A small servo motor drives a robot's wrist by a toothed belt, and this piece holds the motor on the forearm and lets the fitter tension the belt.

Work from the motor axis and the forearm's milled side face. The motor hangs inside, in a window that reaches 36 mm back, 26 mm forward and 24 mm up and down. Its front is level with the face. It has a 30 mm pilot 3 mm high, and four holes for M3 screws on a 46 mm circle at 45°, which come from the motor's side through its 6 mm flange. The forearm has four M4 threads, 18 mm fore and aft and 31 mm above and below. The belt runs forward and pulls with about 110 N at the motor's peak, centred 22 mm outside the face. The pulley starts 8 mm outside it. The fitter needs 2 mm of travel each way. Dry, under a cover; 1,500 a year.

A flat plate across the window does the whole job, and 8 mm of room leaves no place for more. I laser cut it from S235, 4 mm thick, and plate it with zinc. That leaves 4 mm to the pulley and gives the M3 screws eight turns of thread, so no nuts are needed behind it.

The plate is 60 by 78 mm. The height carries it past the window to the four M4 screws. Their holes are slots, 4.5 mm wide with 4 mm between end centres, laid along the belt: that is the 2 mm each way. The screws' clamping holds the setting.

The belt's pull tips the plate by only 110 × 0.022 = 2.4 N m, which steel of this thickness takes easily. The 30 mm hole is finished to fit the motor's pilot, so that it centres the motor and the M3 screws only clamp.

The part in build123d (millimetres):

```python
"""Motor plate. Carries the wrist's motor, and slides in its slots to tension the belt.

Drawn flat: Z is the motor axis and points out to the pulley, z = 0 is the forearm's milled face,
X points forward and Y up. DOWN in the code is therefore toward the motor.
"""

from typing import NamedTuple
from build123d import *

FORE = (1, 0, 0)
LEFT = (0, 1, 0)
DOWN = (0, 0, -1)
STOCK = 3  # the tool that cuts a hole begins so far outside its mouth
LEAD = 0.5  # lead-in chamfer of seats and spigots
PITCH = {3: 0.5, 4: 0.7, 5: 0.8, 6: 1, 8: 1.25, 10: 1.5, 12: 1.75}
CLEAR = {3: 3.4, 4: 4.5, 5: 5.5, 6: 6.6, 8: 9, 10: 11, 12: 13.5}


def frame(at, out, turn=0):
    """A place whose z points along out."""
    return Location(Plane(at, x_dir=LEFT if out[0] else FORE, z_dir=out)) * Rot(0, 0, turn)


def ring(at, out, pcd, count, start=0):
    return [tuple((frame(at, out, start + 360 * k / count) * Pos(pcd / 2, 0, 0)).position) for k in range(count)]


def outline(*corners):
    """A polygon; a third number rounds that corner."""
    points = [corner[:2] for corner in corners]
    clockwise = sum(a[0] * b[1] - a[1] * b[0] for a, b in zip(points, points[1:] + points[:1])) < 0
    with BuildSketch() as sketch:
        Polygon(*(points[::-1] if clockwise else points), align=None)
        for u, v, *radius in corners:
            if radius:
                fillet(sketch.vertices().sort_by_distance((u, v, 0))[0], radius[0])
    return sketch.sketch


def turned(*profile, mode=Mode.ADD):
    """Revolves corners (r, z) about Z."""
    return revolve(Plane.XZ * outline(*profile), Axis.Z, mode=mode)


class Holes(NamedTuple):
    """Like holes: their mouths, and the way out of the metal."""
    kind: str  # drill, ream, tap, pocket (flat floor) or seat (a fit, with a lead-in)
    mouths: list
    out: tuple
    d: float
    depth: float
    through: bool = False
    fine: float = 0  # pitch of a fine thread

    @property
    def pitch(self):
        return self.fine or PITCH[self.d]

    def places(self, lift=0):
        return [frame(mouth, self.out) * Pos(0, 0, lift) for mouth in self.mouths]

    def lifted(self, lift):
        return [tuple(place.position) for place in self.places(lift)]

    def clearance(self, thickness):
        """The holes of the piece that is screwed onto these threads."""
        return Holes("drill", self.lifted(thickness), self.out, CLEAR[self.d], thickness, True)


def machine(*features):
    """Cuts holes into the piece being built; a blind thread is drilled three pitches deeper."""
    for holes in features:
        r, depth = holes.d / 2, holes.depth + (2 if holes.through else 0)
        mouth = [(r + LEAD, STOCK), (r + LEAD, 0), (r, -LEAD)] if holes.kind == "seat" else [(r, STOCK)]
        floor = [(r, -depth), (0, -depth)]
        if holes.kind == "tap" and not holes.through:
            core, end = r - holes.pitch / 2, depth + 3 * holes.pitch
            floor = [(r, -depth), (core, -depth), (core, -end), (0, -end)]
        with BuildPart(mode=Mode.PRIVATE) as tool:
            turned((0, STOCK), *mouth, *floor)
        add([place * tool.part for place in holes.places()], mode=Mode.SUBTRACT)


class Motor(NamedTuple):
    name: str
    square: float
    pilot: float
    pcd: float
    screw: int
    flange: float
    shaft: float
    shaft_length: float
    lengths: tuple  # stator, brake, encoder
    grams: tuple  # stator, rotor, brake, encoder
    torque: float  # rated; the peak is three times that


BEND_MOTOR = Motor("AC servo motor 200 V 150 W, 0.48 N m, to 6000 rpm, with 24 V brake and 17 bit absolute encoder", 40, 30, 46, 3, 6, 8, 25, (67, 30, 22), (400, 140, 190, 50), 0.48)


def motor_threads(motor, at, out, depth, through=False):
    return Holes("tap", ring(at, out, motor.pcd, 4, 45), out, motor.screw, depth, through)


MOTOR_PLATE, MOTOR_PLATE_T, MOTOR_PLATE_SLOTS, TENSION = (60, 78), 4, [(u, v) for u in (-18, 18) for v in (-31, 31)], 4
BEND_MOTOR_THREADS = motor_threads(BEND_MOTOR, (0, 0, 0), DOWN, MOTOR_PLATE_T, True)
MOTOR_PLATE_SEAT = Holes("seat", [(0, 0, 0)], DOWN, BEND_MOTOR.pilot, MOTOR_PLATE_T, True)


def motor_plate_blank():
    with BuildPart() as plate:
        with BuildSketch():
            RectangleRounded(*MOTOR_PLATE, 5)
            with Locations(*MOTOR_PLATE_SLOTS):
                SlotCenterToCenter(TENSION, CLEAR[4], mode=Mode.SUBTRACT)
        extrude(amount=MOTOR_PLATE_T)
    return plate.part


with BuildPart() as plate:
    add(motor_plate_blank())
    machine(MOTOR_PLATE_SEAT, BEND_MOTOR_THREADS)

result = plate.part
```
